The elbow of a posable toy arm turns on a flat link that is fast in the forearm and pivots in the upper arm. The datum is the elbow's axis, in the arm's middle plane.

1. The pivot is a 5 mm ABS pin. On one side a hub bears on the link 1.2 mm from the middle plane. On the other a hub's face lies 2.75 mm away, with a rubber ring (5 mm bore, 2 mm cord) between it and the link. The ring must be squeezed to 1.55 mm.
2. The forearm has a 4.4 mm boss and a 3.6 mm pin, 23.0 and 34.1 mm from the axis on one straight line.
3. The elbow moves 37°. At each end an edge of the link meets a stop in the upper arm, 7.5 to 12.5 mm from the axis. The stops are cut to suit the link, which may be up to 10 mm wide.
4. A child pulls 20 N at the fist, 60 mm from the axis. Sideways pull is taken by the forearm's shell, which straddles the upper arm.
5. 200,000 a year.

The ring settles the thickness: 1.2 + 2.75 − 1.55 = 2.4 mm. Strength must then come from the width and the material.

With the link on its stop, the moment about 12 mm from the axis is 20 × (60 − 12) = 960 N mm. A width of 8.5 mm gives 960 / 28.9 = 33 MPa. At the boss's hole it is 740 / 24.3 = 30 MPa. ABS, at about 40 MPa, would leave little. Nylon with 30 % glass has roughly three times what is needed, even when damp, so the link is moulded in PA6-GF30.

Round the pivot the link widens to 9.4 mm, so that the whole rubber ring, 9 mm across, has a flat face to rub on. The pivot's hole has 0.25 mm of play. The two forearm holes have about 0.1 mm all round, and two of them on one line keep the link from turning in the forearm. Plain flat faces let the mould part in mid-thickness.

The model, in FreeCAD:

```python
"""Elbow link. Fast in the forearm, it turns on the upper arm's pivot.."""

import math

import FreeCAD as App
import Part
from FreeCAD import Vector

PLAY = 0.1  # a side, between pieces that nest
LOOSE = 0.25
SMALL = dict(d=2.2, length=6.5, head=4.2, high=1.8, pilot=1.7, boss=4.4, well=4.5, tube=6.7)  # tapping screw 2.2 x 6.5
ELBOW_PIVOT = 5
TONGUE_HALF, TONGUE_WIDE = 1.2, 8.5  # the elbow link
FOREARM_SCREW, FOREARM_PIN, FOREARM_PIN_D = (-22.5, -5), (-33.3, -7.4), 3.6

HUB_R = 4.7
X = Vector(1, 0, 0)


def side(y, z):
    """A point on the link's low face."""
    return Vector(-TONGUE_HALF, y, z)


def hole(at, radius):
    return Part.makeCylinder(radius, 2 * TONGUE_HALF + 2, side(*at) - X, X)


# outline: round hub at the pivot, straight flanks, round end at the pin
pivot, pin = side(0, 0), side(*FOREARM_PIN)
half = TONGUE_WIDE / 2
along = (pin - pivot).normalize()
across = X.cross(along)
root = pivot + along * math.sqrt(HUB_R**2 - half**2)  # where the flanks leave the hub

a, b = root + across * half, root - across * half
c, d = pin - across * half, pin + across * half
outline = Part.Wire([
    Part.Arc(a, pivot - along * HUB_R, b).toShape(),
    Part.LineSegment(b, c).toShape(),
    Part.Arc(c, pin + along * half, d).toShape(),
    Part.LineSegment(d, a).toShape(),
])
link = Part.Face(outline).extrude(X * (2 * TONGUE_HALF))

link = link.cut(hole(FOREARM_SCREW, SMALL["boss"] / 2 + PLAY))
link = link.cut(hole(FOREARM_PIN, FOREARM_PIN_D / 2 + PLAY))
link = link.cut(hole((0, 0), (ELBOW_PIVOT + LOOSE) / 2))

result = link
Part.show(result)
```
